- Keeps gear grease out of the gap between a robot joint's slow output tube and its fast motor shaft.
- Sits on the tube, 14 diameter, against a flange shoulder. That shoulder is the datum.
- Runs against the face of the gear's cam, 1.6 mm away. The face is flat only between 18.9 and 21.5 diameter; inside that is a recess with a snap ring.
- The cam turns at up to about 1300 rpm, the tube at 25.
- Mineral grease, any attitude, indoor use.
- It must go on by hand and turn with the tube.
- 3000 a year.

With 1.6 mm between shoulder and cam there is no room for a cased seal, so this is a single moulding in NBR, which stands up to the grease.

Its sleeve has a bore of 13.6 and is stretched 3% onto the tube, so it grips and turns with it without glue. From the sleeve a lip slopes outwards to 20.5 diameter. Its tip, between 19.9 and 20.5, lands on the flat band of the cam and misses the recess by 0.5.

The free height is 2.0, so the cam bends the lip back by 0.4. That takes up the tolerances along the shaft and keeps the lip pressed on. The rubbing speed is π x 0.0205 x 1300 / 60 = 1.4 m/s, in grease. Wear and drag have to be tested.

The part in build123d (millimetres):

```python
"""Face seal S."""

from functools import cache
from types import SimpleNamespace as Sizes
from build123d import *

BEARING = {"6703": Sizes(bore=17, od=23, width=4, ring=2.2, flange=(24.5, 0.8)), "6705": Sizes(bore=25, od=32, width=4, ring=2.2, flange=(34, 1)),
           "6707": Sizes(bore=35, od=44, width=5, ring=2.2), "6805": Sizes(bore=25, od=37, width=7, ring=3.2, flange=(40, 1.5)),
           "6807": Sizes(bore=35, od=47, width=7, ring=3.2, flange=(50, 1.5))}
CLASS = {
    "S": Sizes(bore=12, tube=14, nose=16.5, flats=15.9, bearing="6703", washer=(0.2, 1.6, 2.4, 11), seal=3, seal_od=23, od=40, pcd=36, screw=1.6, stack_screw=14,
               brake=7, disc=30.5, coil=(23.4, 29), spring=(2.6, 0.3), rim=32, hub=15.2, magnets=(24.4, 26.2, 30.2), tracks=(9.4, 11.5, 14), pairs=15, spanner=1.5, board=42,
               plug=(14, 2.6), pad_y=17, pad_x=(2.4, 4.4, 5.9), wire=(1, 0.6), socket=(8, 4.4), socket_r=16, amps=5, peak=2.5),
    "M": Sizes(bore=19, tube=21, nose=24, flats=23.3, bearing="6705", washer=(0.3, 2, 2.6, 20), seal=4, seal_od=32, od=56, pcd=51, screw=2, stack_screw=16,
               brake=8.5, disc=43, coil=(33, 41.5), spring=(2.6, 0.45), rim=46, hub=22.5, magnets=(34.5, 39, 43), tracks=(13.3, 16.2, 20.5), pairs=21, spanner=2, board=57,
               plug=(19.6, 3.6), pad_y=23.8, pad_x=(3.6, 6.4, 8.2), wire=(1.8, 0.8), socket=(13, 5.5), socket_r=22.5, amps=20, peak=18.5),
    "L": Sizes(bore=28, tube=30, nose=34, flats=33, bearing="6707", washer=(0.4, 2.8, 2.7, 27), seal=4, seal_od=45, od=77, pcd=70, screw=2.5, stack_screw=16,
               brake=9.5, disc=62, coil=(45, 57), spring=(3.2, 0.55), rim=64, hub=32, magnets=(47, 55, 61), tracks=(18.5, 22.2, 29), pairs=29, spanner=3, board=77,
               plug=(24.4, 4.2), pad_y=34, pad_x=(5, 8.6, 10.6), wire=(2.2, 0.8), socket=(15, 6), socket_r=31, amps=30, peak=27)}
GEAR = {
    11: Sizes(cls="S", ratio=51, rated=3.5, peak=8.3, spline=41, band=1.5, ring_end=12, brim_end=17, plate_end=18.5, end=54, pcd=36, screw=2,
              holes=[30 * k for k in range(12)], flex=28, cam=(2.6, 6.8), neck=5.5, roller=2.2,
              stator=42, stack=9, turns=2, gap=29, rotor=20, torque=0.15, holds=0.16, bearing="6703"),
    14: Sizes(cls="M", ratio=101, rated=10, peak=45, spline=50, band=3, ring_end=17, brim_end=21, plate_end=24, end=67, pcd=44, screw=3,
              holes=[30 * k for k in range(12)], flex=37, cam=(3, 8.5), neck=10, roller=2.5,
              stator=50, stack=13, turns=3, gap=35, rotor=28, torque=0.39, holds=0.4, bearing="6705"),
    17: Sizes(cls="M", ratio=121, rated=31, peak=66, spline=60, band=4, ring_end=19.5, brim_end=24, plate_end=27.5, end=68, pcd=54, screw=3,
              holes=[18 * k for k in range(20)], flex=43, cam=(3, 9.5), neck=11, roller=3.5,
              stator=60, stack=13, turns=3, gap=43, rotor=33, torque=0.65, holds=0.55, bearing="6705"),
    20: Sizes(cls="M", ratio=121, rated=52, peak=108, spline=70, band=4, ring_end=22.5, brim_end=26.5, plate_end=30, end=69.5, pcd=62, screw=3,
              holes=[90 * k for k in range(4)] + [22.5 * (k + 0.5) for k in range(16)], flex=51, cam=(3, 10.5), neck=11, roller=4.5,
              stator=71, stack=12, turns=3, gap=52, rotor=42, torque=0.92, holds=0.9, bearing="6805"),
    25: Sizes(cls="L", ratio=121, rated=87, peak=214, spline=84, band=3, ring_end=25, brim_end=32.5, plate_end=36, end=81.5, pcd=77, screw=3,
              holes=[15 * k for k in range(24)], flex=63.5, cam=(3, 12), neck=13, roller=5.5,
              stator=85, stack=17, turns=4, gap=63, rotor=51, torque=1.83, holds=1.7, bearing="6807")}
PILOT = 1
PLATE_SPIGOT = (0.9, 2)
LIP = 0.6
WASHER = 1.2
WEB = 3.2
REAR_HUB = 6.2
TURN_GAP = 0.5
REAR = 13.5
BUSH_WALL = 1
PLUG_PLAY = 0.4
for c in CLASS.values():
    front = BEARING[c.bearing]
    c.journal, c.seat, c.width = front.bore, front.od, front.width
    c.shaft_bore, c.hole, c.bush = c.tube + 0.5, c.hub + 0.5, c.hub + 2 * BUSH_WALL
    c.notch = (c.plug[0] + PLUG_PLAY, c.pad_y - (c.plug[1] + PLUG_PLAY) / 2)  # width and floor
    c.middle = round((c.hole + c.rim) / 4, 1)  # radius of the header and of the encoder board's screws
    c.stack_seat = c.stack_screw - c.brake - (WEB - 0.1)
for g in GEAR.values():  # places along the bore that follow from the sizes above
    g.c, g.rear = CLASS[g.cls], BEARING[g.bearing]
    g.back = g.end - REAR  # the brake's back
    g.deck = g.back - g.c.brake  # rear face of the housing's web
    g.rear_bearing, g.hub_at = g.deck - g.rear.width, g.deck - min(g.rear.width, REAR_HUB)
    g.stack_end = g.deck - WEB - TURN_GAP - g.turns
    g.stack_at = g.stack_end - g.stack
    g.plate_back = g.stack_at - g.turns - TURN_GAP
    g.seal_at = min(g.cam[1] + 1, g.plate_back - g.c.width - WASHER - LIP - g.c.seal)
    g.front_bearing = g.seal_at + g.c.seal + LIP + WASHER
    g.pilot, g.spigot = g.flex + 0.8, g.stator + 2 * PLATE_SPIGOT[0]
    g.lead_y = min(max(g.c.pad_y, g.gap / 2 + 2.3), g.stator / 2 - 3.4)  # where the leads leave the winding


def contour(corners):
    """(radius, z) of a turned outline from its corners (diameter, z) or (diameter, z, chamfer)."""
    plain, points = [Vector(p[0] / 2, p[1]) for p in corners], []
    for k, corner in enumerate(corners):
        beside = (plain[k - 1], plain[(k + 1) % len(plain)])
        points += [plain[k] + (p - plain[k]).normalized() * corner[2] for p in beside] if len(corner) > 2 else [plain[k]]
    return [(p.X, p.Y) for p in points]


def section(corners):
    with BuildSketch(Plane.XZ) as sketch:
        with BuildLine():
            Polyline(contour(corners), close=True)
        make_face()
    return sketch.sketch


def face_seal_corners(cls):
    """A sleeve that is stretched onto the tube, and a thin lip that the cam's face bends back by 0.4."""
    c = CLASS[cls]
    high, bore, lip = next(g.cam[0] for g in GEAR.values() if g.cls == cls) - PILOT + 0.4, round(0.97 * c.tube, 1), c.nose + 4
    return [(bore, 0), (bore + 1.8, 0), (lip, high - 0.8), (lip - 0.6, high), (bore + 1.2, 1.1), (bore, 1.1)]


@cache
def make_face_seal(cls):
    with BuildPart() as seal:
        revolve(section(face_seal_corners(cls)), Axis.Z)
    return seal.part


result = make_face_seal('S')
```
